On a V-twin compressor, the air of both cylinders meets at the left head and leaves by a hose. This fitting joins the flows. It is clamped to the head by an M26 hollow screw between two copper rings, 26 × 32 × 2 mm. From the face on the head's ring, the screw's 12 mm cross hole lies at 30 mm and the face for the outer ring at 50 mm. At 30 mm too, an 18 mm pipe of 15 mm bore arrives from the other head, 25° above level and leaning 3.3° towards the head, and is welded in. Straight below, a hose socket with a 24.8 mm tail, 6 mm long, and a 30 mm shoulder is welded on. The air is at up to 11 bar and about 190 °C. The cross hole may end up at any angle. 400 a year.

Since the screw stops at any angle, air must be able to run round it. I bore a 34 mm room inside, 30 mm long, which leaves a 4 mm gap about the screw. Both ways round, that gives 2 × 4 × 30 = 240 mm², more than the pipe's 177.

At the two ends the bore is only 27 mm, so the copper rings have a face to seal on. Its 0.5 mm of play a side lets the screw enter although welding pulls the pipe slightly out of place.

The body is 48 mm across. That leaves 7 mm of wall round the room, enough to weld to and to hold the socket's 6 mm tail. It tapers to 36 mm at the head. It is turned from S235, which welds well, and cross-drilled 18.2 mm for the pipe and 25 mm for the socket.

The model, in OpenSCAD:

```openscad
// Left banjo.

$fn = 96;

G12 = [20.955, 1.814];
LARGE_SOCKET = [30, 25, G12, 19, 6];
BANK = 45;
BANK_Y = [6, -20];  // left, right
CYLINDER_GASKET = 0.6;
HEAD_GASKET = 1;
BARREL_TOP = 252;
VALVE_PLATE_T = 7.8;
PORT_H = 25;
PLATE_H = BARREL_TOP + CYLINDER_GASKET;
HEAD_AT = PLATE_H + VALVE_PLATE_T + HEAD_GASKET;
BANJO_D = 48;
BANJO_L = 50;
BANJO_PORT = 30;
BANJO_ROOM = 34;
BANJO_BORE = 27;  // the bore leaves play for the welded pipe
PIPE_D = 18;
PIPE_RISE = 25;

// From the left banjo's seat to the right one's
PIPE_SPAN = [2 * (HEAD_AT + PORT_H) * sin(BANK), BANK_Y[1] - BANK_Y[0], 0];
pipe_way = PIPE_SPAN / norm(PIPE_SPAN) * cos(PIPE_RISE) + [0, 0, sin(PIPE_RISE)];

BANJO_OUT = [
    [BANJO_D / 2 - 6, 0],
    [BANJO_D / 2, 10],
    [BANJO_D / 2, BANJO_L - 5],
    [BANJO_D / 2 - 5, BANJO_L]
];
BANJO_IN = [
    [BANJO_BORE / 2, BANJO_L],
    [BANJO_BORE / 2, BANJO_L - 5],
    [BANJO_ROOM / 2, BANJO_L - 5],
    [BANJO_ROOM / 2, 15],
    [BANJO_BORE / 2, 15],
    [BANJO_BORE / 2, 0]
];

// pipe_way has x towards the other head, y away from the heads and z up; the banjo's own z points away from its head, and its y is up
pipe_axis = [-pipe_way.x, pipe_way.z, pipe_way.y];

module pipe_hole() {
    translate([0, 0, BANJO_PORT])
        rotate([0, acos(pipe_axis.z), atan2(pipe_axis.y, pipe_axis.x)])
            cylinder(d = PIPE_D + 0.2, h = BANJO_D);
}

// The left one also feeds the hose
module hose_hole() {
    translate([0, 0, BANJO_PORT])
        rotate([90, 0, 0])
            cylinder(d = LARGE_SOCKET[1], h = BANJO_D);
}

module banjo() {
    difference() {
        rotate_extrude()
            polygon(concat(BANJO_OUT, BANJO_IN));
        pipe_hole();
        hose_hole();
    }
}

banjo();
```
